Rear housing half and fixed spiral of a dry scroll pump; 1,500 a year. Datum: shaft axis and orbiting plate's mid-plane, z forwards, millimetres.

- Orbiting scroll: 5 throw; plate 10 thick, radius 114; ears of radius 9.5 at radius 120, at 90, 210 and 330°. Its spiral is 3.82 thick, pitch 18, reaching z −34.7, and drawn 0.025 inside the channel's middle line to allow for heat.
- Tip seal: 2 thick, on foam squeezed to 1.5, in a groove along the fixed spiral's tip. It runs on the plate's rear face, z −5.
- Front housing: joint at z 29, six M6 at radius 135, two 6 mm dowels.
- Ball bearing 47 × 14, rear face z −60, clamped by a plate; shaft seal 40 × 7.
- Pin cranks at the ear centres: two 16 × 5 bearings each, 6 apart, from z −9.5 back, held by a keeper on two M3, 30 apart.
- Bracket at z −60: four M6 and two dowels, radius 102.
- Sheet air guide at z −60: three M4, radius 82.
- Inlet: 38 bore at x 147, y 29, z 0. Outlet: M18 × 1.5 at x 124, y −36, z −46.
- Flush air: M10 × 1 nipple, feeding a pocket at radius 65 and, through the joint at radius 137 and 26°, another in the front housing.
- Vacuum inside, 80 °C, fan air behind.

A leak-tight housing that must shed heat points to aluminium. Gravity die casting gives the fins and bosses near shape, T6 strengthens it, and milling makes the spiral. Hard-anodising protects the dry running faces.

The spiral is what remains beside a milled channel 14.23 mm wide. That leaves a 3.77 mm wall and, before anodising, 0.205 mm on average beside the orbiting flanks. The orbiting spiral is drawn 0.025 mm inwards because it grows in the heat, so cold it has 0.18 mm on its inner side and 0.23 mm on its outer. Anodising and the worst tolerances and play take 0.03 + 0.13 = 0.16 mm, which leaves 0.02 mm of clearance at worst. A 14.18 mm channel, with a wall as thick as the orbiting one, would leave only 0.155 mm on the inner side, and the flanks could touch by 0.005 mm. The front housing has a like spiral on the plate's other side, and its designer is asked to thin that from 3.82 to 3.77 mm too. The floor behind the channel is 8 mm thick.

The ring room has a lobe of 15.5 mm radius at each ear, which leaves 1 mm beyond the ear's orbit. The O-ring groove runs round these lobes out to radius 141.4, and this sets the 144 mm rim. It is 1.5 mm deep, so a 2 mm cord is squeezed 25%.

The bearing bore is 0.035 mm under size, because aluminium outgrows steel by about 0.03 mm at 80 °C. The hub face is cut back 0.2 mm so that the plate clamps the bearing first. Radial fins with 2° of draft guide the cooling air inwards.

The model, in build123d:

```python
"""Rear scroll."""

import math
from build123d import *

DRAFT = 2
LEAD_ANGLE = 30
PITCH, THROW, FIXED_R = 18, 5, 36
ORBIT_T = 3.82  # the orbiting wrap, drawn 0.025 inwards to allow for heat
FLANK_GAP = 0.205  # on average; that 0.025, anodising's 0.03 and 0.13 for profiles, dowels, throw and bearing play leave 0.02 at worst
CHANNEL, CHANNEL_R = ORBIT_T + 2 * (THROW + FLANK_GAP), FIXED_R + PITCH / 2
TIP_ANGLE = -110  # where the fixed wrap begins
ORBIT_END = 1260
FIXED_END = 1620
MOUTH = 60
FLOOR, BACK, FIN_END, SEAM = 35, 43, 60, 29
PLATE_T = 10
TIP_GAP = 0.3
TIP = PLATE_T / 2 + TIP_GAP
SEAL_T = 2
GROOVE_W = 2.1
FOAM_ROOM = 1.5
SEAL_BED = SEAL_T + FOAM_ROOM
FIXED_SEAL = (FIXED_R, 2, FIXED_END - 1)
RIM_R = 144
RIM_SCREW_R = 135
RIM_BACK = 8
RIM_BAND = 7
BODY_R, BODY_BACK, DRUM_R = 133, -16, 117
LAND_R, ROOM_R, ROOM_FLOOR, LOBE_R, RING_OUT = 110.5, 123, -9.5, 15.5, 4.5  # ring room and the housing seal round it
RING_GROOVE_W = 2.7
RING_GROOVE_H = 1.5
FIN_STEP = 10
FIN_FROM = 70
REAR_FIN_R = 127
REAR_FIN_T = 8.5
REAR_HUB_R = 38
PIN_R = 120
PIN_ANGLES = (90, 210, 330)
PORT_Y = -36
OUTLET_Z = -46
OUTLET_SEAT = 124
INLET_Y = 29
INLET_PAD = 147
INLET_PITCH = 45
INLET_RING_D = 44
FLUSH_ANGLE, FLUSH_R, FLUSH_PORT_R, FLUSH_RING_D, NIPPLE_AT = 26, 137, 65, 8, (123.5, 74, -2.5)
FLUSH_BOSS = [(100, 50), (146, 50), (133, 77), (100, 77)]
FLUSH_BOSS_ENDS, INLET_BACK = (-52, 55), -31
SHAFT_SEAL_D = 40
REAR_SEAL_Z = -36.5
BEARING_Z = -46
PIN_L = 16
MAIN_BEARING_D = 47
CASING_BEARING_D = 16
RING_PRESS = 0.035
DOWEL_PRESS = 0.02
NIP = 0.2  # the main bearing stands proud of its hub, so that the retainer clamps it
SLIP = 0.01
KEEPER_PITCH = 30
DOWEL_IN = 10
NIPPLE_NECK_D = 13.5
NIPPLE_STUD = 12
MOUNT_R = 102
X, Y, Z = Vector(1, 0, 0), Vector(0, 1, 0), Vector(0, 0, 1)
CUT = Mode.SUBTRACT


def polar(r, angle, z=0):
    return Vector(r, 0, z).rotate(Axis.Z, angle)


def ring_of(r, angles, z=0):
    return [polar(r, a, z) for a in angles]


def corners(a, b):
    return [(i * a / 2, j * b / 2) for i, j in ((1, 1), (-1, 1), (-1, -1), (1, -1))]


def lean(height, angle=DRAFT):
    return height * math.tan(math.radians(angle))


class Holes:
    """A set of like holes: their mouths, the way out of them, and how they are finished."""

    def __init__(self, name, at, out, d, depth, how="drill", pitch=0):
        self.name, self.at, self.out, self.d, self.depth, self.how, self.pitch = name, at, out, d, depth, how, pitch

    def _replace(self, at=None, depth=None, how=None):
        return Holes(self.name, at or self.at, self.out, self.d, depth or self.depth, how or self.how, self.pitch)


RIM_ANGLES = range(0, 360, 60)
DOWEL_ANGLES = (50, 270)
MOUNT_ANGLES, MOUNT_DOWEL_ANGLES = (55, 125, 215, 325), (90, 280)
GUIDE_ANGLES = (110, 230, 350)  # the last boss keeps fingers out of the air way beside the outlet
FLUSH_OUT, FLUSH_SEAM = polar(1, FLUSH_ANGLE), polar(FLUSH_R, FLUSH_ANGLE, SEAM)


def lead_in(h, width=0.6, **mouth):
    """The cone at the mouth of a set of bores."""
    return h._replace(depth=width / lean(1, LEAD_ANGLE), how="lead", **mouth)


RIM_TAPS = Holes("rim screws", ring_of(RIM_SCREW_R, RIM_ANGLES, SEAM), Z, 6, 13.5, "tap", 1)
REAR_DOWELS = Holes("dowels", ring_of(RIM_SCREW_R, DOWEL_ANGLES, SEAM), Z, 6 - DOWEL_PRESS, DOWEL_IN, "ream")
PIN_BORES = Holes("pin crank bearings", ring_of(PIN_R, PIN_ANGLES, ROOM_FLOOR), Z, CASING_BEARING_D + SLIP, PIN_L, "bore")
PIN_RELIEFS = Holes("pin crank reliefs", PIN_BORES.at, Z, 13, PIN_L + 1.5, "flat")
KEEPER_TAPS = Holes("keeper screws", [polar(PIN_R, a, ROOM_FLOOR) + polar(KEEPER_PITCH / 2, a + s) for a in PIN_ANGLES for s in (90, -90)],
                    Z, 3, 6, "tap", 0.5)
BEARING_BORE = Holes("ball bearing seat", [Z * -FIN_END], -Z, MAIN_BEARING_D - RING_PRESS, FIN_END + BEARING_Z, "bore")
SEAL_BORE = Holes("shaft seal seat", [Z * -FIN_END], -Z, SHAFT_SEAL_D, FIN_END + REAR_SEAL_Z, "bore")
SHAFT_HOLE = Holes("shaft hole", [Z * -FIN_END], -Z, 36, FIN_END - FLOOR + 1, "bore")
REAR_LEADS = lead_in(BEARING_BORE), lead_in(SEAL_BORE, 0.5, at=[Z * BEARING_Z])
RETAINER_TAPS = Holes("retainer screws", ring_of(30, PIN_ANGLES, -FIN_END), -Z, 4, 9, "tap", 0.7)
GUIDE_TAPS = Holes("air guide screws", ring_of(82, GUIDE_ANGLES, -FIN_END), -Z, 4, 10.5, "tap", 0.7)
MOUNT_TAPS = Holes("mount screws", ring_of(MOUNT_R, MOUNT_ANGLES, -FIN_END), -Z, 6, 14, "tap", 1)
MOUNT_DOWELS = Holes("mount dowels", ring_of(MOUNT_R, MOUNT_DOWEL_ANGLES, -FIN_END), -Z, 6 - DOWEL_PRESS, DOWEL_IN, "ream")
PORT = Holes("discharge port", [Vector(0, PORT_Y, -FLOOR)], Z, 11.5, -FLOOR - OUTLET_Z)
OUTLET_WAY = Holes("discharge passage", [Vector(OUTLET_SEAT, PORT_Y, OUTLET_Z)], X, 12, OUTLET_SEAT + 7)
OUTLET_TAP = Holes("outlet thread", OUTLET_WAY.at, X, 18, 15, "tap", 1.5)
OUTLET_SPOT = Holes("outlet seat", [OUTLET_WAY.at[0] + X * 8], X, 30, 8, "flat")
OUTLET_GLAND = Holes("outlet seal", OUTLET_WAY.at, X, 19.1, 3, "flat")
OUTLET_LEAD = lead_in(OUTLET_GLAND, 0.5)
INLET_WAY = Holes("inlet", [Vector(INLET_PAD, INLET_Y, 0)], X, 38, 45, "mill")
INLET_TAPS = Holes("inlet screws", [INLET_WAY.at[0] + Vector(0, *p) for p in corners(INLET_PITCH, INLET_PITCH)], X, 5, 9.5, "tap", 0.8)
FLUSH_TAP = Holes("flush nipple", [Vector(NIPPLE_AT)], Y, 10, NIPPLE_STUD + 1.5, "tap", 1)
FLUSH_SPOT = Holes("flush nipple seat", [FLUSH_TAP.at[0] + Y * 3], Y, NIPPLE_NECK_D + 1, 3, "flat")
FLUSH_GLAND = Holes("flush nipple seal", FLUSH_TAP.at, Y, 11, 2, "flat")
FLUSH_LEAD = lead_in(FLUSH_GLAND, 0.4)
FRONT_PLUG = Holes("plug", [polar(151.5, FLUSH_ANGLE, 46)], FLUSH_OUT, 10, 9.5, "tap", 1)
REAR_PLUG = FRONT_PLUG._replace(at=[polar(149.5, FLUSH_ANGLE, -BACK)])


def flush_ways(plug):
    """From the seam along the boss, in along the rib behind its plug, and through the floor into a closed pocket"""
    mouth, side = plug.at[0], math.copysign(1, plug.at[0].Z)
    return [Holes("flush link", [FLUSH_SEAM], Z * -side, 6, abs(mouth.Z - SEAM) - 2),
            Holes("flush port", [polar(FLUSH_PORT_R, FLUSH_ANGLE, side * FLOOR)], Z * -side, 3, abs(mouth.Z) - FLOOR - 2),
            Holes("plug seat", [mouth + FLUSH_OUT * 3], FLUSH_OUT, 12, 3, "flat"),
            Holes("flush passage", plug.at, FLUSH_OUT, 8.5, mouth.dot(FLUSH_OUT) - FLUSH_PORT_R + 3), plug]


def pilot(h):
    """Size and depth of the drill that goes before a tap or reamer."""
    return {"tap": (h.d - h.pitch, h.depth + 2 * h.pitch), "ream": (round(h.d - 0.2, 1), h.depth + 1)}.get(h.how, (h.d, h.depth))


def drill(*sets):
    add([Solid.make_cone(d / 2 + lean(depth, LEAD_ANGLE), d / 2 - lean(1, LEAD_ANGLE), depth + 1, Plane(p, z_dir=-h.out)) if h.how == "lead"
         else Solid.make_cylinder(d / 2, depth, Plane(p, z_dir=-h.out))
         for h in sets for d, depth in {(h.d, h.depth), pilot(h)} for p in h.at], mode=CUT)


def turned(*profile, arc=360, mode=Mode.ADD):
    with BuildSketch(Plane.XZ) as section:
        Polygon(*profile)
    return revolve(section.sketch, Axis.Z, arc, mode=mode)


def raised(outline, z0, z1, draft=0, mode=Mode.ADD, at=(Location(),)):
    """An outline drawn out from z0 to z1, narrowing by its draft, at one place or several."""
    solid = extrude(outline, abs(z1 - z0), dir=Z, taper=draft, mode=Mode.PRIVATE)
    solid = Pos(0, 0, z0) * (solid if z1 > z0 else solid.mirror(Plane.XY))
    return add([place * solid for place in at], mode=mode)


def around(angles, r=0):
    return [Rot(0, 0, a) * Pos(r, 0) for a in angles]


def disc(r, bore_r=0):
    with BuildSketch() as s:
        Circle(r)
        if bore_r:
            Circle(bore_r, mode=CUT)
    return s.sketch


def rounded(points, r=0):
    with BuildSketch() as s:
        Polygon(*points)
        if r:
            fillet(s.vertices(), r)
    return s.sketch


def rib(r0, r1, t):
    with BuildSketch() as s:
        with Locations(((r0 + r1) / 2, 0)):
            SlotOverall(r1 - r0, t)
    return s.sketch


def sector(r0, r1, half, r=0):
    with BuildSketch() as s:
        Polygon((0, 0), *ring_of(2 * r1, (-half, 0, half)))
        add(Rot(0, 0, 180) * disc(r1, r0), mode=Mode.INTERSECT)
        if r:
            fillet(s.vertices(), r)
    return s.sketch


def on_spiral(r, angle):
    half = math.floor(angle / 180)
    return polar(half % 2 * PITCH / 2, TIP_ANGLE) + polar(r + half * PITCH / 2, TIP_ANGLE - angle)


def spiral(r, start, end, width, hub=False):
    """A band with round ends along the wrap; with a hub, its outer flank goes one turn further in."""
    inner, outer, first = r - width / 2, r + width / 2, start - 360 * hub
    with BuildSketch() as s:
        with BuildLine():
            for flank, a in ((inner, start), (outer, first)):
                stops = [a, *range(180 * (a // 180 + 1), end, 180), end]
                for p, q in zip(stops, stops[1:]):
                    ThreePointArc(*(on_spiral(flank, t) for t in (p, (p + q) / 2, q)))
            TangentArc(on_spiral(inner, start), on_spiral(outer, first), tangent=polar(1, TIP_ANGLE - start + 90))
            TangentArc(on_spiral(inner, end), on_spiral(outer, end), tangent=polar(1, TIP_ANGLE - end - 90))
        make_face()
    return s.sketch


def room(grow=0):
    """The ring room with a lobe at each pin crank."""
    half = math.degrees(math.acos((ROOM_R - LOBE_R) / PIN_R))
    with BuildSketch() as s:
        with BuildLine():
            for a in PIN_ANGLES:
                lobe = CenterArc(polar(PIN_R, a), LOBE_R + grow, a - half, 2 * half)
                Line(polar(ROOM_R + grow, a - half), lobe @ 0)
                Line(lobe @ 1, polar(ROOM_R + grow, a + half))
                CenterArc((0, 0), ROOM_R + grow, a + half, 120 - 2 * half)
        make_face()
    return s.sketch


def housing_groove():
    return room(RING_OUT + RING_GROOVE_W / 2) - room(RING_OUT - RING_GROOVE_W / 2)


def ring_groove(bore, x, y):
    return Pos(x, y) * disc(bore / 2 + RING_GROOVE_W, bore / 2)


def fins(hub_r, end_r, t, corner, z0, z1, without):
    """Radial cooling fins; every third runs in to the hub."""
    shapes = []
    for start in (hub_r - t, FIN_FROM):
        with BuildPart() as fin:
            raised(rounded(corners(end_r - start, t)), z0, z1, DRAFT, at=[Pos((start + end_r) / 2, 0)])
            fillet(fin.edges().filter_by_position(Axis.Z, z1 - 1, z1 + 1).sort_by(Axis.X)[-1], corner)
            fillet([e for e in fin.edges() if abs(e.center().Z - z0) > 1 and (abs(e.center().Y) > 1 or e.center().X < FIN_FROM + t)], 0.28 * t)
        shapes.append(fin.part)
    add([Rot(0, 0, a) * shapes[a % 30 > 0] for a in range(0, 360, FIN_STEP) if a not in without])


def rear_blank(stock=0):
    """The rear scroll's cast outside."""
    seam, end = SEAM + stock, -FIN_END - stock
    with BuildPart() as p:
        turned((0, seam), (RIM_R, seam), (RIM_R - stock / 4, SEAM - RIM_BAND), (RIM_R - 1, RIM_BACK), (BODY_R + 1, RIM_BACK), (BODY_R, BODY_BACK),
               (DRUM_R + 1, BODY_BACK), (DRUM_R, -BACK), (0, -BACK))
        fillet(p.edges().filter_by(GeomType.CIRCLE).filter_by_position(Axis.Z, BODY_BACK, RIM_BACK), 2)
        raised(disc(REAR_HUB_R), -BACK, end, DRAFT)
        raised(disc(7.5), -BACK, end, DRAFT, at=around(MOUNT_ANGLES + MOUNT_DOWEL_ANGLES, MOUNT_R))
        raised(disc(5.5), -BACK, end, DRAFT, at=[Pos(q.X, q.Y) for q in GUIDE_TAPS.at])
        raised(sector(DRUM_R - 5, RIM_R - 1.5, 11, 10), RIM_BACK + 2, BODY_BACK + 1, DRAFT, at=around(PIN_ANGLES[:2]))
        raised(sector(DRUM_R - 5, RIM_R - 1.5, 25, 10), RIM_BACK + 2, BODY_BACK + 1, DRAFT, at=around([PIN_ANGLES[2] + 14]))
        raised(sector(DRUM_R - 5, REAR_FIN_R - 1, 10, 2), BODY_BACK + 2, BODY_BACK - 5, DRAFT, at=around(PIN_ANGLES))
        raised(disc(12.5), BODY_BACK + 2, -32, DRAFT, at=around(PIN_ANGLES, PIN_R))
        raised(rounded(corners(53, 62), 3), seam, INLET_BACK, DRAFT, at=[Pos(124, INLET_Y)])
        raised(rounded(FLUSH_BOSS, 6), seam, FLUSH_BOSS_ENDS[0], DRAFT)
        raised(rib(FLUSH_PORT_R - 12, RIM_R, 21), BODY_BACK + 2, -54, DRAFT, at=around([FLUSH_ANGLE]))
        raised(rib(-18, OUTLET_SEAT - 4, 21), -BACK, 2 - FIN_END, DRAFT, at=[Pos(0, PORT_Y)])
        raised(rounded(corners(29, 31), 3), BODY_BACK + 2, end, DRAFT, at=[Pos(OUTLET_SEAT - 12, PORT_Y)])
        fins(REAR_HUB_R, REAR_FIN_R, REAR_FIN_T, 4, BODY_BACK, 0.5 - FIN_END, without=(20, 30, 330, 340, 350))
    return p.part


with BuildPart() as p:
    add(rear_blank())
    split(bisect_by=Plane.YZ.offset(INLET_PAD), keep=Keep.BOTTOM)
    raised(room(), ROOM_FLOOR, SEAM, mode=CUT)
    raised(disc(LAND_R), ROOM_FLOOR, -TIP)
    raised(spiral(CHANNEL_R, 0, ORBIT_END + MOUTH, CHANNEL, hub=True), -FLOOR, -TIP, mode=CUT)
    raised(spiral(*FIXED_SEAL, GROOVE_W), -PLATE_T / 2 - SEAL_BED, -TIP, mode=CUT)
    for groove in (housing_groove(), ring_groove(FLUSH_RING_D, FLUSH_SEAM.X, FLUSH_SEAM.Y)):
        raised(groove, SEAM - RING_GROOVE_H, SEAM, mode=CUT)
    with BuildSketch(Plane.YZ.offset(INLET_PAD)):
        add(ring_groove(INLET_RING_D, INLET_Y, 0))
    extrude(amount=-RING_GROOVE_H, mode=CUT)
    raised(disc(REAR_HUB_R), -FIN_END, NIP - FIN_END, mode=CUT)
    drill(SHAFT_HOLE, SEAL_BORE, BEARING_BORE, *REAR_LEADS)
    drill(PIN_RELIEFS, PIN_BORES, KEEPER_TAPS, RIM_TAPS, REAR_DOWELS, RETAINER_TAPS, GUIDE_TAPS, MOUNT_TAPS, MOUNT_DOWELS,
          INLET_WAY, INLET_TAPS, PORT, OUTLET_SPOT, OUTLET_GLAND, OUTLET_TAP, OUTLET_WAY, FLUSH_GLAND, FLUSH_SPOT, FLUSH_TAP, *flush_ways(REAR_PLUG))
    drill(OUTLET_LEAD, FLUSH_LEAD)

result = p.part
```
